Three heat sinks stand out of a cabinet's back wall into an air duct. Grille and fan are both in the duct's left side, so without a guide the air would pass straight from one to the other.

Datum: inner face of that left side, and the fins' lower ends; mm.
- Duct: 1,665 wide, 155 deep from the cabinet's wall, open from 555 below the fins' ends to 497 above. Its corners have 2.5 inside radii.
- Grille opening: 20 to 330 up. Fan opening: 362 to 474 up.
- Fins: 340 tall, 100 deep from the cabinet's wall. The sinks are 62, 254 and 62 wide, centred 127.5, 356.5 and 555.5 from the left.
- All the air should enter the fins from below and leave by the fan.
- The part belongs to the duct, which is fitted to the cabinet before the heat sinks are pushed in through the cabinet's wall.
- Warm, dusty shop air. 20 a year.

The air has to go down before it can rise through the fins. One sheet with two bends makes that path. A short shelf closes the duct between grille and fan, 344 mm up. A wall drops 352 mm from it and leaves a shaft 80 mm wide behind the grille. A long shelf then runs under the fins to the far side.

The long shelf has three notches, as wide as the sinks and 84.5 mm deep, and nearly all the air rises there. The strip behind them laps 15 mm under the fins' tips and closes the 55 mm between tips and duct, where air would slip past. The shelf lies 6 mm below the fins.

The sheet ends 2.5 mm short of the duct's sides, clear of the corner radii, and 0.5 mm short of the cabinet's wall, so the duct can seat.

It is 2 mm DC01, laser-cut and folded, then welded to the steel duct and powder-coated with it.

CAD program (build123d, mm):

```python
"""Duct baffle.

Drawn where it stands in the machine, z up: the inner face of the duct's left side is at y = -832.5,
the fins' lower ends are at z = 1930, and the cabinet's wall is at x = -1750.
"""

import math
from itertools import pairwise
from build123d import *

X, Y, Z = Vector(1, 0, 0), Vector(0, 1, 0), Vector(0, 0, 1)
ADD, CUT = Mode.ADD, Mode.SUBTRACT


def about(middle, size):
    return middle - size / 2, middle + size / 2


def inset(span, margin):
    return span[0] + margin, span[1] - margin


def mid(span):
    return (span[0] + span[1]) / 2


def extent(span):
    return span[1] - span[0]


LID_T = 2
SHEET = 2.5
REAR = -1590
FLAP_T = 18
CABINET_X = (-2100 + FLAP_T, -1750)
CABINET_Y = (-840, 840)
DUCT_Y = inset(CABINET_Y, 2 * SHEET)
UPRIGHT = (40, 20)
PLATE_FACE = CABINET_X[1] - 2 * SHEET - UPRIGHT[1]
AMPLIFIER_Z = 2100
AMPLIFIERS = {"Supply module": (150, -705), "Spindle amplifier": (300, -476), "Tool amplifier": (90, -277), "Feed amplifier": (90, -183), "Index amplifier": (60, -104)}  # width, y
HEAT_SINKS, SINK_H, FIN = {"Supply module": 62, "Spindle amplifier": 254, "Tool amplifier": 62}, 340, (2, 12, 100)  # widths; the fins stand in the air duct: thickness, pitch, height
BAFFLE_TOP, BAFFLE_Y, BAFFLE_Z = 2274, -752, AMPLIFIER_Z - SINK_H / 2 - 8  # it parts grille from fan: the air goes down behind the grille and up through the fins


def sketch_plane(axis, span):
    """Sketches across x are drawn in (y, z), across y in (x, z), across z in (x, y)."""
    return {"x": Plane.YZ.offset(min(span)), "y": Plane.XZ.offset(-max(span)), "z": Plane.XY.offset(min(span))}[axis]


def blocks(axis, rectangles, span, mode=ADD, r=0):
    with BuildSketch(sketch_plane(axis, span)) as section:
        for us, vs in rectangles:
            with Locations((mid(us), mid(vs))):
                if r:
                    RectangleRounded(abs(extent(us)), abs(extent(vs)), r)
                else:
                    Rectangle(abs(extent(us)), abs(extent(vs)))
    extrude(section.sketch, abs(extent(span)), mode=mode)


def setback(angle, t, r):
    return (r + t if angle > 0 else r) * math.tan(math.radians(abs(angle)) / 2)


def strip(plane, legs, t, width, r=None):
    """Sheet that leaves the plane's origin along x, its metal toward y: legs of (angle turned, length), each a bend and a flat."""
    at, way, r = Vector(), X, r or t
    with BuildSketch(plane) as section:
        with BuildLine():
            Line(at, at + Y * t)
            for (angle, length), (coming, _) in pairwise([*legs, (0, 0)]):
                side = Z.cross(way)
                if angle:
                    centre = at + side * (r + t if angle > 0 else -r)
                    for start in (at, at + side * t):
                        ThreePointArc(*(centre + (start - centre).rotate(Axis.Z, angle * k / 2) for k in range(3)))
                    at, way = centre + (at - centre).rotate(Axis.Z, angle), way.rotate(Axis.Z, angle)
                flat = way * (length - setback(angle, t, r) - setback(coming, t, r))
                for start in (at, at + Z.cross(way) * t):
                    Line(start, start + flat)
                at += flat
            Line(at, at + Z.cross(way) * t)
        make_face()
    extrude(section.sketch, width.length, width.normalized())


def point(axis, level, u, v):
    return Vector({"x": (level, u, v), "y": (u, level, v), "z": (u, v, level)}[axis])


def folded(axis, path, t, span, r=None):
    """Sheet with parallel bends; the metal lies to the left of path."""
    runs = [Vector(b) - Vector(a) for a, b in pairwise(path)]
    turns = [0, *(math.degrees(math.atan2(a.cross(b).Z, a.dot(b))) for a, b in pairwise(runs))]
    plane = sketch_plane(axis, span)
    start = Plane(plane.from_local_coords(path[0]), point(axis, 0, runs[0].X, runs[0].Y), plane.z_dir)
    strip(start, [(turn, run.length) for turn, run in zip(turns, runs)], t, plane.z_dir * abs(extent(span)), r)


xs, ys = (CABINET_X[1] + 0.5, REAR - 2 * SHEET), inset(DUCT_Y, 2 * SHEET)
with BuildPart() as baffle:
    folded("x", [(ys[0], BAFFLE_TOP), (BAFFLE_Y, BAFFLE_TOP), (BAFFLE_Y, BAFFLE_Z), (ys[1], BAFFLE_Z)], LID_T, xs)
    blocks("z", [((xs[0] - 10, PLATE_FACE + FIN[2] + 10), about(AMPLIFIERS[name][1], width)) for name, width in HEAT_SINKS.items()], about(BAFFLE_Z, 3 * LID_T), CUT, 4)

result = baffle.part
```
